Before a stone slab is cut, it is lowered by crane and pushed by hand against loose stops at the table's edge. The stops are then lifted out. This part is the body of such a stop.

- It stands on a flat steel ledge 75 mm wide, and beyond that on the table at the same height. Two 12 mm pins, 36 mm apart across the stop, project 18 mm below it into the ledge's holes. The pins are welded to this part from inside.
- A 12 mm plate, 130 wide and 100 high, is welded to each end, with its lower edge level with this part's underside. The slab touches the front plate.
- The front plate's outer face stands 194 mm from the line of the pins.
- Push: up to 150 N, about 27 mm above the ledge.
- Wet, gritty surroundings; it is lifted and dropped daily.
- 500 a year.

A stop needs a flat foot, two square ends for the plates, and a way to weld the pins from inside. A sawn length of 80 x 80 x 4 hollow section in S235 gives all three with two cuts and two holes.

The length follows from the reach: 194 less the 12 mm plate puts the front end 182 from the pins. Behind them I leave 18, so the bar is 200 long. That keeps the pins close to an open end, where a torch reaches them before the plate closes it.

The 12 mm holes go through the lower wall only, 18 to each side of the middle. The section's corners are rounded to 8, which leaves a flat of 64, and the holes stay 8 inside it. A 150 N push is 75 N on each pin, so the 4 mm wall is chosen for welding and rough handling. The bar is painted after welding.

CAD program (CadQuery, mm):

```python
"""Stop bar. Its origin is the middle of the bar; the front plate goes on the end at +y, and the pins sit near the end at -y."""

import cadquery as cq

STOP_BAR = 80
STOP_BAR_T = 4
STOP_SHORT = 200
STOP_PIN = 12
STOP_PIN_SPAN = 36
SHORT_PIN_Y = -82


def hollow_section(w, h, wall, length):
    """A cold-formed hollow section to EN 10219, along y about the origin."""
    outer = cq.Workplane("XY").box(w, length, h).edges("|Y").fillet(2 * wall)
    inner = cq.Workplane("XY").box(w - 2 * wall, length, h - 2 * wall).edges("|Y").fillet(wall)
    return outer.cut(inner)


def pin_pair(at):
    """A stop's two pins, or their holes, about a place."""
    return [at - STOP_PIN_SPAN / 2, at + STOP_PIN_SPAN / 2]


length = STOP_SHORT
pin_y = SHORT_PIN_Y

pin_holes = (
    cq.Workplane("XY", origin=(0, 0, -STOP_BAR / 2))
    .pushPoints([(x, pin_y) for x in pin_pair(0)])
    .circle(STOP_PIN / 2)
    .extrude(STOP_BAR_T)
)

bar = hollow_section(STOP_BAR, STOP_BAR, STOP_BAR_T, length).cut(pin_holes)

result = bar
```
